A robot backs into its dock and must touch two charging contacts, one on each side of the middle. Design the dock's contact. Positions are in plan from the docked robot's centre: x to the side, y toward the dock.

- The robot's stud has a dome of 6.5 mm radius, centred at (56, 158.5). The other is its mirror image.
- The robot's wall is round, with a radius of 172.6 mm at the stud's height. The dome stands 2 mm proud of it, and nothing else may touch the contact.
- The dock's front has an opening from x = 46 to 66 mm, 12 mm high, at y = 169.5.
- Behind it is a screw boss for a 2.2 mm screw at x = 32, with its face at y = 187. A rib in the same plane runs from there to x = 24.
- Carry 1.2 A at 19 V.
- Press with about 2 N. The robot can push only a few newtons, and it docks daily for years.
- Take a soldered lead.
- 120,000 a year.

Spring and conductor can be one strip, so I choose phosphor bronze, 0.5 mm thick and 10 mm wide, nickel plated against tarnish. At this number it is blanked in a die and bent on a multi-slide.

From the screw the strip runs outward, turns forward for 20 mm, crosses the opening and turns back toward the dock, to keep its sharp end from the user. With no robot docked the face stands 1.6 mm further forward than drawn, and takes the outer leg with it. A leg that ended at y = 171 would bring its cut end to about y = 169.4, level with the front of the opening, where a finger or a cloth can catch it. So the outer leg runs on to y = 174, and its free end stays at about y = 172.4, nearly 3 mm behind that front. The crossing face lies square to the line from the robot's centre through the dome. It therefore keeps nearly 2 mm off the robot's round wall, and only the dome touches it. The robot comes in along y, 19° off that line, so the stud wipes along the face and pushes it sideways with about 0.7 N, which the moment below includes.

The face is formed about 2 mm ahead of its working place, which gives the 2 N. At the screw the moment is about 65 N mm, and its 2.4 mm hole leaves 7.6 mm of width, so the stress is 65 × 6/(7.6 × 0.5²) = 205 MPa, low for spring bronze.

The tail reaches past the screw onto the rib, which keeps the strip from rocking and leaves room for the lead. The shape is symmetrical in height, so the same blade turned over serves the other side.

The model, in build123d:

```python
"""Charging blade. Free, its face stands 1.6 further forward than drawn: it presses on the stud with 2 N."""

from build123d import *

DRAFT = 1.0
SMALL_CLEAR_D = 2.4
SIDES = (1, -1)
CONTACT_X = 56
CONTACT_SEAT = 162.2
CONTACT_HEAD = (9, 2.8)
CONTACT_DOME = 6.5
BLADE_ROOT_Y, BLADE_TAIL_X, BLADE_SCREW_X, BLADE_LEGS, BLADE_W, BLADE_T, BLADE_PRESS = 187, 24, 32, (50, 64), 10, 0.5, 0.4


def disc(d, *centres):
    with BuildSketch() as sketch:
        with Locations(*(centres or [(0, 0)])):
            Circle(d / 2)
    return sketch.sketch


def strip_section(path, t, r):
    """A strip t thick along its middle line, bent to an inside radius r."""
    with BuildSketch() as sketch:
        with BuildLine():
            ways = [(Vector(b) - Vector(a)).normalized() for a, b in zip(path, path[1:])]
            left = [Vector(-w.Y, w.X) for w in ways]
            mitres = [left[0], *((a + b) / (1 + a.dot(b)) for a, b in zip(left, left[1:])), left[-1]]
            faces = [[Vector(p) + m * (s * t / 2) for p, m in zip(path, mitres)] for s in SIDES]
            Polyline(*faces[0], *faces[1][::-1], close=True)
        make_face()
        for k, (a, b) in enumerate(zip(ways, ways[1:]), 1):
            for s, face in zip(SIDES, faces):
                fillet(sketch.vertices().sort_by_distance(face[k])[0], r if s * a.cross(b).Z > 0 else r + t)
    return sketch.sketch


def prism(outline, start, end, draft=DRAFT, along="z"):
    """The outline extruded from start to end, narrowing by the draft. Along x it is drawn in (y, z), along y in (x, z)."""
    plane, way = {"x": (Plane.YZ, 1), "y": (Plane.XZ, -1), "z": (Plane.XY, 1)}[along]
    solids = []
    for face in (f for part in (outline if isinstance(outline, list) else [outline]) for f in part.faces()):
        rise = way * (end - start)
        solid = Solid.extrude(face, (0, 0, rise))
        if draft:
            solid = solid.draft(solid.faces().sort_by(Axis.Z)[1:-1], Plane.XY, draft if rise > 0 else -draft)
        solids.append(plane.offset(way * start) * solid)
    return solids[0] if len(solids) == 1 else Compound(solids)


def pad(outline, start, end, draft=DRAFT, along="z"):
    add(prism(outline, start, end, draft, along))


def pocket(outline, start, end, draft=DRAFT, along="z"):
    add(prism(outline, start, end, draft, along), mode=Mode.SUBTRACT)


def holes(d, centres, start, end, along="z"):
    pocket(disc(d, *centres), start, end, 0, along)


def blade_path():
    """In plan: tail, inner leg, a face that lies square to the robot's radius through the stud's dome, and an outer leg that turns back into the opening in the dock's front, far enough for its end to stay inside when the blade is free."""
    dome, root = Vector(CONTACT_X, CONTACT_SEAT + CONTACT_HEAD[1] - CONTACT_DOME), BLADE_ROOT_Y + BLADE_T / 2
    reach, way = dome.length + CONTACT_DOME - BLADE_PRESS + BLADE_T / 2, dome.normalized()
    return [(BLADE_TAIL_X, root), (BLADE_LEGS[0], root), *[(x, (reach - way.X * x) / way.Y) for x in BLADE_LEGS], (BLADE_LEGS[1], 174)]


with BuildPart() as blade:
    pad(strip_section(blade_path(), BLADE_T, 2 * BLADE_T), -BLADE_W / 2, BLADE_W / 2, 0)
    holes(SMALL_CLEAR_D, [(BLADE_SCREW_X, 0)], BLADE_ROOT_Y - 1, BLADE_ROOT_Y + 1, "y")

result = blade.part
```
